Two of these plates end the row of three AA cells in a battery box, one at the plus end and one at the minus end. The same piece must serve both. That makes 40,000 a year.

Datum: the middle of the slot's foot, at its back. The plate drops into a moulded slot 12.8 mm wide at the foot and about 12.9 mm wide 4 mm up, with 0.43 mm of depth. It must stay there without screws. Plastic lips cover the slot beyond 5 mm each side of the middle, and at the height of the cell's axis their front lies 1.3 mm from the back. Above the foot there is 12 mm of room.

The cell's axis is 5.5 mm up. Its plus pip is at least 1.0 mm high, and a reversed cell's flat end must not touch. At the minus end a spring, 4.5 mm inside, presses with about 5 N. A stranded wire is soldered on below the axis. Current reaches 2.3 A.

The contact must reach a pip but miss a flat end, so its height behind the lips decides the shape. A plain 0.4 mm plate lies 0.9 mm behind them, which leaves a 1.0 mm pip only 0.1. A dimple 0.3 mm high on the cell's axis brings the metal to about 0.6 mm: the pip touches with 0.4 to spare, and a flat end stays clear. At the other end the same dimple, 3.6 mm across its base, centres the spring.

Phosphor bronze conducts, solders and stays springy. At this volume it is stamped: pierced and embossed first, then blanked, tumbled and nickel plated.

The plate is 12 mm wide and 10 mm high. A barb on each edge widens it to 13 mm, so it bites about 0.05 mm into each rib where the barb sits. The barbs slope on the side that enters first and are square behind. A 1.2 mm hole, 1.7 mm from the foot, takes the wire.

CAD program (build123d, mm):

```python
"""End contact, drawn lying on its back: y is up in the slot, and z points to the cell."""

from build123d import *

CELL_Z = 8.5
CONTACT_T = 0.4
CONTACT_W = 12
CONTACT_H = 10
CONTACT_Z = 3
DIMPLE_D, DIMPLE_H, DIMPLE_Y = 3, 0.3, CELL_Z - CONTACT_Z  # on each cell's axis: it meets the pip, or centres the spring
CONTACT_BARB = 0.5
CONTACT_BARB_Y = (2, 4.2, 4.8)
Z = Vector(0, 0, 1)
ADD, CUT, APART = Mode.ADD, Mode.SUBTRACT, Mode.PRIVATE


def pull(sketch, zs, mode=ADD, draft=0):
    """Extrudes a plan from the first height to the second, narrowing by the draft."""
    if zs[1] > zs[0] or not draft:
        return extrude(Pos(0, 0, zs[0]) * sketch, zs[1] - zs[0], dir=Z, taper=draft, mode=mode)
    upward = extrude(Pos(0, 0, -zs[0]) * sketch, zs[0] - zs[1], dir=Z, taper=draft, mode=APART)
    return mirror(upward, Plane.XY, mode=mode)


def post(d, zs, spots=((0, 0),), mode=ADD, draft=0):
    """Round bosses or holes along z, of diameter d at the first height."""
    with BuildSketch(mode=APART) as plan:
        with Locations(*spots):
            Circle(d / 2)
    return pull(plan.sketch, zs, mode, draft)


CONTACT_R, CONTACT_HOLE, CONTACT_HOLE_Y = 0.2, 1.2, 1.7
END_DIMPLES = [(0, DIMPLE_Y)]


def contact_outline(width):
    """A plate with a barb on each edge."""
    foot, crest, back = CONTACT_BARB_Y
    side = [(width / 2 + out, y) for out, y in ((0, 0), (0, foot), (CONTACT_BARB, crest), (CONTACT_BARB, back), (0, back), (0, CONTACT_H))]
    return side + [(-x, y) for x, y in side[::-1]]


def contact_plate(width, dimples):
    with BuildSketch(mode=APART) as plan:
        Polygon(*contact_outline(width), align=None)
        fillet(plan.vertices(), CONTACT_R)
    pull(plan.sketch, (0, CONTACT_T))
    for face, mode in ((CONTACT_T, ADD), (0, CUT)):
        post(DIMPLE_D + 2 * DIMPLE_H, (face, face + DIMPLE_H), dimples, mode, 45)


with BuildPart() as contact:
    contact_plate(CONTACT_W, END_DIMPLES)
    post(CONTACT_HOLE, (0, CONTACT_T), [(0, CONTACT_HOLE_Y)], CUT)

result = contact.part
```
